A drone's pod hangs from its wing by this level deck, which is also the ceiling of the fuel bay. Measure x from the centreline and y aft from the aircraft's datum, in mm.

- It lies between a 4 mm frame (rear face y -104) and a 6 mm firewall (front face y 120). Both accept 20 mm tabs, at x ±25 in front and ±55 behind.
- The pod skin is about 210 wide inside at the front and 200 at the rear. Vapour must not pass.
- Four wing posts stand on it at x ±50, y -88 and 52, each held by an M5 screw from below.
- At 3.8 g each front post pulls up with about 500 N, because the pod's weight lies ahead of them.
- Two connectors at x ±50 need 2.9 mm tapping screws at y -21 and 25.
- The tank's stopper, 31 across at y 8, must be reachable from above. Its lid takes 2.2 mm screws at x ±28, y -54 and 46.
- Petrol may splash it. Yearly need: 120.

The heavy load is at the front posts, and they stand only 16 mm behind the front frame, so the pull goes almost straight into that frame. A 6 mm birch plywood plate is enough. Under a 15 mm washer, 500 N presses on the wood with about 3.3 MPa.

The deck runs from skin to skin, with curved sides 0.1 mm clear of the skin at the upper face, because a narrower plate would leave the fuel bay open along both edges. The skin widens downward and the cut edge is square, so at the lower face the gap is about 2.5 mm in front and 3 mm behind. The model still leaves this wedge open. Thickened epoxy must fill this wedge along the whole of both sides, or vapour will find a way through.

The access window is 56 x 100 mm. Its corners have a 20 mm radius, which leaves about 7 mm of wood between the edge and each lid screw. Four corner screws, up to 100 mm apart, don't make a bare lid vapour-tight, so the lid is bedded all round, screw holes included, in petrol-proof sealant. A non-setting kind lets it come off again when the stopper must be reached; each time, the old sealant is wiped away and fresh put on before the lid is closed. The tapping screws get pilots of 1.7 and 2.3 mm, and the posts' screws pass through 5.5 mm holes.

Laser cutting makes outline, tabs and window together; the pilots are drilled. Varnish keeps petrol out of the wood.

The model, in build123d:

```python
"""Wing deck."""

import math
from bisect import bisect
from build123d import *

PLY = 4
THICK_PLY = 6
POD = [(-801, 0, 205, 205, 2), (-791, 27, 180, 232, 2), (-762, 51, 158, 261, 2.1), (-700, 76, 141, 296, 2.2), (-600, 99, 131, 341, 2.3), (-500, 112, 128, 374, 2.4),
       (-400, 118, 128, 400, 2.5), (-250, 120, 130, 429, 2.8), (-120, 120, 132, 441, 3.2), (50, 119, 134, 441, 3.2), (160, 113, 138, 431, 3.1), (270, 96, 150, 410, 2.8)]
POD_WALL = 1.4
TANK_FRAME_Y = -104
FIREWALL_Y = 126
SEAT_Z = 394
TANK_WINDOW, TANK_WINDOW_Y = (56, 100), -4
TAB_W = 20
FRONT_TABS = 25
REAR_TABS = 55
RIB_GAP = 0.1
POD_RIB_X = 50
POD_BOLTS = (-88, 52)
LINK_Y = 2
LINK_PITCH = 46


def spline_through(xs, ys, x):
    """The natural cubic spline through the points, at x."""
    h = [b - a for a, b in zip(xs, xs[1:])]
    lead, rest = [0], [0]
    for k in range(1, len(h)):
        pivot = 2 * (h[k - 1] + h[k]) - h[k - 1] * lead[-1]
        rest.append((6 * ((ys[k + 1] - ys[k]) / h[k] - (ys[k] - ys[k - 1]) / h[k - 1]) - h[k - 1] * rest[-1]) / pivot)
        lead.append(h[k] / pivot)
    bend = [0] * len(xs)
    for k in range(len(h) - 1, 0, -1):
        bend[k] = rest[k] - lead[k] * bend[k + 1]
    k = min(max(bisect(xs, x), 1), len(h)) - 1
    a, b = (xs[k + 1] - x) / h[k], (x - xs[k]) / h[k]
    return a * ys[k] + b * ys[k + 1] + ((a**3 - a) * bend[k] + (b**3 - b) * bend[k + 1]) * h[k] ** 2 / 6


def faired(rows, y):
    """Half width, belly, crest and fullness at y; the nose comes out round."""
    run = [math.sqrt(row[0] - rows[0][0]) for row in rows]
    return [spline_through(run, [row[k] for row in rows], math.sqrt(y - rows[0][0])) for k in range(1, 5)]


def station(rows, y, wall):
    """The section at y, moved inward by wall square to the surface."""
    half, low, high, full = faired(rows, y)
    rate = [(b - a) / 0.02 for a, b in zip(faired(rows, y - 0.01), faired(rows, y + 0.01))]
    back = wall * rate[0] / math.hypot(1, rate[0])
    diagonal = 2 ** (0.5 - 1 / full)  # keeps the wall even round a full section's corners
    full += wall * (diagonal - 1) * full**2 * math.hypot(1 / half, 2 / (high - low)) / (math.sqrt(2) * diagonal * math.log(2))
    return (y + back, half - wall * math.hypot(1, rate[0]) + back * rate[0], low + wall * math.hypot(1, rate[1]) + back * rate[1],
            high - wall * math.hypot(1, rate[2]) + back * rate[2], full)


def pod_station(y, wall):
    return station(POD, 2 * y - station(POD, y, wall)[0], wall)


def pod_side(y, z, wall=0):
    """The pod's half width at that place."""
    _, half, low, high, full = pod_station(y, wall)
    return half * max(1 - abs((2 * z - low - high) / (high - low)) ** full, 0) ** (1 / full)


def corners(size, middle=(0, 0)):
    return [(middle[0] + i * size[0] / 2, middle[1] + j * size[1] / 2) for j in (-1, 1) for i in (-1, 1)]


LINK_SCREWS = (LINK_Y - LINK_PITCH / 2, LINK_Y + LINK_PITCH / 2)
PILOT = {2.2: 1.7, 2.9: 2.3}


def windows(*rows):
    """Rounded openings in the sketch being drawn: (x, y, width, height, corner radius), on both sides unless x is 0."""
    for x, y, width, height, radius in rows:
        with Locations(*dict.fromkeys(((-x, y), (x, y)))):
            RectangleRounded(width, height, radius, mode=Mode.SUBTRACT)


def round_holes(places, d):
    with Locations(*places):
        Circle(d / 2, mode=Mode.SUBTRACT)


def deck_outline(front, rear, half, rear_thick=PLY):
    """A plate between two frames, given by their rear faces, with two tenons into each."""
    with BuildSketch() as plate:
        with Locations((0, (front + rear - rear_thick) / 2)):
            Rectangle(2 * half, rear - rear_thick - front)
        for x, y, length in ((FRONT_TABS, front - PLY / 2, PLY), (REAR_TABS, rear - rear_thick / 2, rear_thick)):
            with Locations((-x, y), (x, y)):
                Rectangle(TAB_W, length)
    return plate.sketch


front, rear = TANK_FRAME_Y, FIREWALL_Y - THICK_PLY
edge = [(pod_side(y, SEAT_Z, POD_WALL + RIB_GAP), y) for y in (front + (rear - front) * k / 6 for k in range(7))]
with BuildPart() as deck:
    with BuildSketch():
        with BuildLine():
            for side in (1, -1):
                Spline([(side * x, y) for x, y in edge])
            for x, y in (edge[0], edge[-1]):
                Line((-x, y), (x, y))
        make_face()
        add(deck_outline(TANK_FRAME_Y, FIREWALL_Y, 84, THICK_PLY))
        windows((0, TANK_WINDOW_Y, *TANK_WINDOW, 20))  # its lid is bedded in petrol-proof sealant
        round_holes(corners(TANK_WINDOW, (0, TANK_WINDOW_Y)), PILOT[2.2])
        round_holes([(side * POD_RIB_X, y) for side in (1, -1) for y in POD_BOLTS], 5.5)
        round_holes([(side * POD_RIB_X, y) for side in (1, -1) for y in LINK_SCREWS], PILOT[2.9])
    extrude(amount=THICK_PLY / 2, both=True)

result = deck.part
```
